A cradle with a pump and a gear motor hangs between the two arms of a dredging head. Six distance pieces, three a side, join it to them, and the cradle must come out again for service.

Measured from the head's middle plane, the cradle's cheek plates have their inner faces at 102.4 mm and the arms theirs at 221 mm. The right cheek is 8 mm thick and the left one 4 mm. The pieces stay with the cradle and come apart from the arms, which are 4 mm sheet.

On the right, two of them pass between the runs of a roller chain; the nearest link edge is 13.8 mm from the piece's axis. When that drive slips under overload, its chain pull and the cradle's weight put 900 N across each right-hand piece. Sandy water; 120 a year.

The length follows from the two faces: 221 - 102.4 = 118.6 mm, so the piece runs through the cheek and ends flush with its inner face. That lets the weld go all round.

Diameter is a compromise with the chain. Bright bar of 20 mm leaves 3.8 mm to the links. On the 110.6 mm beyond the cheek, 900 N give 63 MPa if the arm holds the end square, and 127 MPa if it doesn't help at all. Stainless steel 316 carries either.

The outer end is faced and has an M8 thread, 20 mm deep, so one screw through the arm clamps it and the cradle comes off without touching a weld. All six are alike in spite of the different cheeks, since both cheeks have their inner faces at the same distance. The bar's own surface stays; only facing, chamfers and the thread are cut.

CAD program (CadQuery, mm):

```python
"""Spacer; z = 0 is its welded end, at the cheek's inner face 102.4 from the head's middle plane, and z runs outward to the arm."""

import cadquery as cq

TRACK_SPROCKET = dict(teeth=10, width=11.1, tips=69, hub=42, length=30)
BUSH_FLANGE = 2
END_PLAY = 0.6
AXLE_TAP = 20
ARM_Y = 221  # inner face of the head's arms
BARREL_END = 130
SHAFT_SHOULDER = 216
ARM_SPROCKET = TRACK_SPROCKET
HUB_Y = ARM_Y - BUSH_FLANGE - END_PLAY
HEAD_UNIT_Y = SHAFT_SHOULDER + ARM_SPROCKET["length"] - HUB_Y
CHEEK_Y = BARREL_END - HEAD_UNIT_Y
SPACER_D = 20
PITCH = {3: 0.5, 4: 0.7, 5: 0.8, 6: 1, 8: 1.25, 10: 1.5, 12: 1.75, 16: 2}


def tapped(d, depth, z):
    """A blind hole down from z with the drill's point; a tapped hole above three pitches of core hole."""
    core = round(d - PITCH[d], 1)
    full = depth + 3 * (d - core)
    return (
        cq.Workplane("XZ", origin=(0, 0, z))
        .polyline([
            (0, 0),
            (d / 2, 0),
            (d / 2, -depth),
            (core / 2, -depth),
            (core / 2, -full),
            (0, -full - 0.3 * core),
        ])
        .close()
        .revolve(360, (0, 0), (0, 1))
    )


length = ARM_Y - CHEEK_Y
spacer = (
    cq.Workplane("XY")
    .circle(SPACER_D / 2)
    .extrude(length)
    .faces("<Z").edges().chamfer(1)
    .faces(">Z").edges().chamfer(0.5)
    .cut(tapped(8, AXLE_TAP, length))
)

result = spacer
```
